On a board conveyor, one rail is moved by hand to suit boards of different widths. This pulley drives that rail's belt and has to travel with the rail along a turning shaft.

Measured from the inner face of the rail's 12 mm plate:
- The belt is flat, 6 wide and 1.5 thick, and its near edge runs 1.5 inside the plate. Its two runs come down with their inner faces 30 apart.
- A 15 x 24 x 5 ball bearing sits in the plate, flush with the outer face. The rest of the bore is 21.
- The shaft is stainless hexagon bar, 10 across flats.
- Free room: 27 in radius and 30 deep inside the plate; 20 beyond its outer face.

The pulley slides 110 mm when the width is set, perhaps twice a month. It carries up to 1.2 N m at about 130 rpm, and must stay put in its bearing. Twelve are needed a year.

The pulley must turn with the shaft yet slide along it, so its bore is the working surface. Phosphor bronze runs on stainless steel without seizing, which a steel pulley might not.

I turn journal and belt seat in one chucking, so that they run true to each other, then broach a 10.1 hexagon right through. With its hub the pulley is 34 long, which keeps it from tilting on the shaft as the rail pushes it.

The belt seat is 30 in diameter and 6.4 wide, between flanges of 34. Behind it a 17 mm neck passes the plate's bore with 2 mm to spare and ends in a shoulder against the bearing. The 15 mm journal is a light press fit, and a circlip behind the bearing keeps the pulley with the rail.

The thinnest section is the 1 mm flange beside the plate, which only guides the belt. Around the shaft the wall comes down to 1.3 mm, between the circlip groove and the hexagon's corners. Even if all 1.2 N m passed there, the stress would be about 4 MPa.

The model, in FreeCAD:

```python
"""Sliding pulley."""

import math

import FreeCAD as App
import Part
from FreeCAD import Vector


def about(middle, width):
    return middle - width / 2, middle + width / 2


BEARING = {"608": (8, 12, 22, 7), "6000": (10, 15, 26, 8), "6802": (15, 18, 24, 5), "7001 pair": (12, 17, 28, 16)}  # bore, inner ring, outside, width
LEAD_IN = 0.5
JOURNAL_PRESS = 0.008
CIRCLIP_GROOVE, CIRCLIP_GROOVE_W = {10: 9.6, 15: 14.3}, 1.1  # DIN 471
PLATE_T = 12
BELT_W = 6
BELT_OFF = 1.5
PULLEY_D = 30
HEXAGON = 10
HEXAGON_PLAY = 0.1
PULLEY_FLANGE_D = 34
PULLEY_GAP = 0.3
PULLEY_W = 9
PULLEY_HUB_D = 22
PULLEY_L = 19
SLEEVE_STEP_D, SLEEVE_END = 17, 3
BELT_SEAT = about(BELT_OFF + BELT_W / 2, BELT_W + 0.4)


def circlip_groove(shaft_d, z):
    base = Vector(0, 0, z - CIRCLIP_GROOVE_W)
    ring = Part.makeCylinder(shaft_d, CIRCLIP_GROOVE_W, base)
    return ring.cut(Part.makeCylinder(CIRCLIP_GROOVE[shaft_d] / 2, CIRCLIP_GROOVE_W, base))


def outline(points):
    corners = [Vector(r, 0, z) for r, z in points]
    return Part.Face(Part.makePolygon(corners + corners[:1]))


def hexagon(flats, z=0):
    radius = flats / 2 / math.cos(math.radians(30))
    corners = [Vector(radius * math.cos(math.radians(a)), radius * math.sin(math.radians(a)), z) for a in range(0, 360, 60)]
    return Part.Face(Part.makePolygon(corners + corners[:1]))


def pulley_rim():
    """Radius and height of a drive pulley's flanges, belt seat and hub, from the track plate's inner face."""
    flange, seat, hub = PULLEY_FLANGE_D / 2, PULLEY_D / 2, PULLEY_HUB_D / 2
    low, high = BELT_SEAT
    return [(flange, PULLEY_GAP), (flange, low), (seat, low), (seat, high), (flange, high), (flange, PULLEY_W), (hub, PULLEY_W), (hub, PULLEY_L), (0, PULLEY_L)]


def pulley_sleeve():
    bore, _, _, width = BEARING["6802"]
    journal, end, step = (bore + JOURNAL_PRESS) / 2, -PLATE_T - SLEEVE_END, width - PLATE_T
    return [(0, end), (journal - LEAD_IN, end), (journal, end + LEAD_IN), (journal, step), (SLEEVE_STEP_D / 2, step), (SLEEVE_STEP_D / 2, PULLEY_GAP)]


pulley = outline(pulley_sleeve() + pulley_rim()).revolve(Vector(0, 0, 0), Vector(0, 0, 1), 360)
pulley = pulley.cut(circlip_groove(BEARING["6802"][0], -PLATE_T))
pulley = pulley.cut(hexagon(HEXAGON + HEXAGON_PLAY, -PULLEY_L).extrude(Vector(0, 0, 2 * PULLEY_L)))

result = pulley
Part.show(result)
```
